- Sets the tension of a robot's knee belt by hand, with a common spanner, and then stays put.
- It works between a fixed M6 thread in the thigh and the sliding motor plate on top of it.
- The plate is 8 mm thick. Over the thread it has a slot 14.1 mm wide and 16.1 mm long, square to the direction of sliding.
- The plate must move 4 mm in all.
- Two of these share the belt's pull of 2.45 kN.
- An M6 cap screw, head 10 mm across, clamps it.
- Indoors, adjusted at assembly and after a belt change.
- 40 a year.

Turning a round plug about an off-centre screw moves the plate finely and needs no extra thread. The hole stands 2 mm off the plug's centre, so half a turn gives the 4 mm.

The plug is 13.96 mm across, for the 14.1 mm slot. It is 7.5 mm long in an 8 mm plate, so the flange bears on the plate and the screw clamps both. The flange is 22 mm wide and still covers the end of the slot by about 2 mm at the worst setting. Above it a 17 mm hexagon, 4 mm high, takes the spanner.

Beside the 6.2 mm hole the plug's thinnest wall is 1.9 mm. The slot's sides are flat, so the plug bears on a line, 7 mm long without its chamfer. Half the belt's pull puts 1,225 / 7 = 175 N on each millimetre of it. The plate is 7075 too, which gives the pair a contact modulus of 40,200 N/mm² and a peak pressure (Hertz) of √(175 × 40,200 / (π × 6.98)) = about 570 N/mm². 7075-T6 begins to yield under such a line at about 1.67 × 500 = 835 N/mm², so the plug holds. It is milled, and hard anodised against wear from the slot.

The part in FreeCAD (millimetres):

```python
"""Belt eccentric. Turned by its hexagon until the belt is tight, then clamped by its screw."""

import math
import FreeCAD as App
import Part
from FreeCAD import Vector

LEAD = 0.5                    # lead-in chamfer
PLAY = 0.04                   # off the diameter of a pilot or a glued seat
S115_WALL = 8                 # the knee motor; only its wall counts here, the thickness of the motor plate
BELT_TAKE_UP = 4
ECCENTRIC_D = 14
ECCENTRIC_HEAD = 6


def polygon(across, sides, z):
    r = across / 2 / math.cos(math.pi / sides)
    turns = [math.pi * (2 * k + 1) / sides for k in range(sides)]
    points = [Vector(r * math.cos(t), r * math.sin(t), z) for t in turns]
    return Part.Face(Part.makePolygon(points + points[:1]))


def spigot(d, root, tip):
    """A pilot for a bore of d, with a lead-in."""
    r = (d - PLAY) / 2
    lead_in = Part.makeCone(r - LEAD, r, LEAD, Vector(0, 0, tip))
    return lead_in.fuse(Part.makeCylinder(r, root - tip - LEAD, Vector(0, 0, tip + LEAD)))


pilot = spigot(ECCENTRIC_D, 0, 0.5 - S115_WALL)
flange = Part.makeCylinder(22 / 2, 2)
head = polygon(17, 6, 2).extrude(Vector(0, 0, ECCENTRIC_HEAD - 2))
hole = Part.makeCylinder(6.2 / 2, S115_WALL + ECCENTRIC_HEAD + 1, Vector(BELT_TAKE_UP / 2, 0, -S115_WALL))

eccentric = pilot.multiFuse([flange, head]).cut(hole).removeSplitter()

result = eccentric
Part.show(result)
```
